A centrifugal fan wheel, 230 mm in diameter, blows about 0.35 m³/s of warm air down through a generator's floor. This part forms the curved wall around the wheel, between two flat plates 144 mm apart. From the wheel's axis, the floor is 315 mm below, and its outlet slots span from 175 mm left to 49 mm right. Steel side walls stand 181 mm to the left and 127 mm to the right, and there is 160 mm of height above. Left and right are as seen from the wheel's inlet side, from which it turns anticlockwise. The wheel may run out by a millimetre or two, and must never touch the wall. The air can carry dust and moisture. The maker builds 1,500 a year.

The wall should start close to the wheel and move away as air collects. A true spiral is hard to roll and check, so I use three arcs with inside radii of 123, 140 and 155 mm, joined by 5 mm flats. The gap to the wheel grows from 8 mm at the tongue to 30 mm above and 62 mm at the left, and the 8 mm leaves ample room for run-out.

The tongue is a 12 mm radius turned through 60°, so the air meets a round edge. From there one straight wall drops to the floor, and the other comes down from the last arc. The duct between them is 227 mm wide and spans all the outlet slots. The air moves there at about 11 m/s.

The whole wall is one strip of 1.5 mm DC01, laser cut to 144 mm width. The three large arcs are rolled. The tongue is too tight for the rolls, so it is bent last, round a 24 mm bar in a jig. It is welded to the back plate and powder coated.

The part in CadQuery (millimetres):

```python
"""Scroll wrap. The volute: up the duct, round the tongue, about the wheel in three growing arcs, and down again.

The origin is on the floor, at the foot of the duct's right wall, in the middle of the strip's thickness and width.
The wheel's axis is at x = -51.2, z = 315, and its inlet faces -Y.
DECK (the floor's top) and FAN_Z are heights from a level 15 mm under the floor's top.
"""

import math
import cadquery as cq

T = 1.5
T_BASE = 2.5
FLOOR = 12.5
DECK = FLOOR + T_BASE
FAN_Z = 330
SCROLL_W = 144
VOLUTE, CUT_OFF, LAND = (12, 123, 140, 155), 60, 5  # inside radii from the tongue on, the tongue's angle, and the flats between the arcs
TONGUE_Z = FAN_Z - math.sin(math.radians(CUT_OFF)) * (VOLUTE[1] + VOLUTE[0] + T) - math.cos(math.radians(CUT_OFF)) * LAND


def beside(station, distance):
    """The point at a distance to the right of a station (x, z, heading from vertical)."""
    x, z, heading = station
    a = math.radians(heading)
    return x + distance * math.cos(a), z - distance * math.sin(a)


def fold(width, t, legs):
    """Carries a sheet up from the origin through legs of (angle, inside radius, straight run)."""
    at = (0, 0, 0)
    segments = []
    for angle, radius, run in legs:
        if angle:
            r = math.copysign(radius + t / 2, angle)
            pivot = beside(at, r)
            middle, end = [(*beside((*pivot, h), -r), h) for h in (at[2] + angle / 2, at[2] + angle)]
            segments.append((at, middle, end))
            at = end
        a = math.radians(at[2])
        end = (at[0] + run * math.sin(a), at[1] + run * math.cos(a), at[2])
        segments.append((at, end))
        at = end

    # out along one face of the sheet and back along the other
    right = [[beside(s, t / 2) for s in segment[1:]] for segment in segments]
    left = [[beside(s, -t / 2) for s in segment[-2::-1]] for segment in reversed(segments)]
    outline = cq.Workplane("XZ").moveTo(*beside(segments[0][0], t / 2))
    for points in right + [[beside(at, -t / 2)]] + left:
        outline = outline.threePointArc(*points) if len(points) == 2 else outline.lineTo(*points[0])
    return outline.close().extrude(width / 2, both=True)


runs = (TONGUE_Z - DECK, LAND, LAND, LAND, FAN_Z - DECK + LAND + VOLUTE[2] - VOLUTE[3])

result = fold(SCROLL_W, T, zip((0, CUT_OFF, -CUT_OFF, -90, -90), (0, *VOLUTE), runs))
```
